The track idlers of a remote-controlled mower are pushed outwards by M10 screws, and this part takes a screw's thrust of up to 543 N into the flat 4 mm steel frame face beside it. The screw runs parallel to that face, 15 mm from it, and arrives with its two flange nuts, 21 mm across, already on; one nut bears on each side of the part, and on the inner frame faces the mower's moving deck passes 31 mm away. The same part also holds the generator's M10 jack bolt, 15 mm above a 3 mm steel deck, so nine go into each mower, 5,400 a year, all in mud and wet.

The thrust bends the lug about its foot, 15 mm below the screw. I make it from 6 mm S235 plate, laser cut, tumbled, welded on and powder coated with the frame or the deck. With a 36 mm foot, 543 N x 15 mm over 216 mm3 gives 38 MPa, so mild steel is ample.

The screw comes with its nuts on, so a closed hole won't do. An 11 mm slot, open at the outer edge, lets the whole tensioner slide in sideways. At the screw's height the lug is still 31 mm wide, so the 21 mm flanges bear on both cheeks. The slot's floor is 9.5 mm above the foot.

The lug stands 26 mm high, which leaves 5 mm to the passing deck. It tapers to 28 mm at the top, with 3 mm corners. It is flat and symmetrical, so one piece fits all nine places.

The model, in CadQuery:

```python
"""Tension lug."""

import cadquery as cq

LUG_T = 6
SCREW_UP = 15

slot = (
    cq.Workplane("XY")
    .center(SCREW_UP + 10, 0)
    .slot2D(20 + 11, 11)
    .extrude(LUG_T)
)

result = (
    cq.Workplane("XY")
    .polyline([(0, -18), (26, -14), (26, 14), (0, 18)])
    .close()
    .extrude(LUG_T)
    .edges("|Z and >X")
    .fillet(3)
    .cut(slot)
)
```
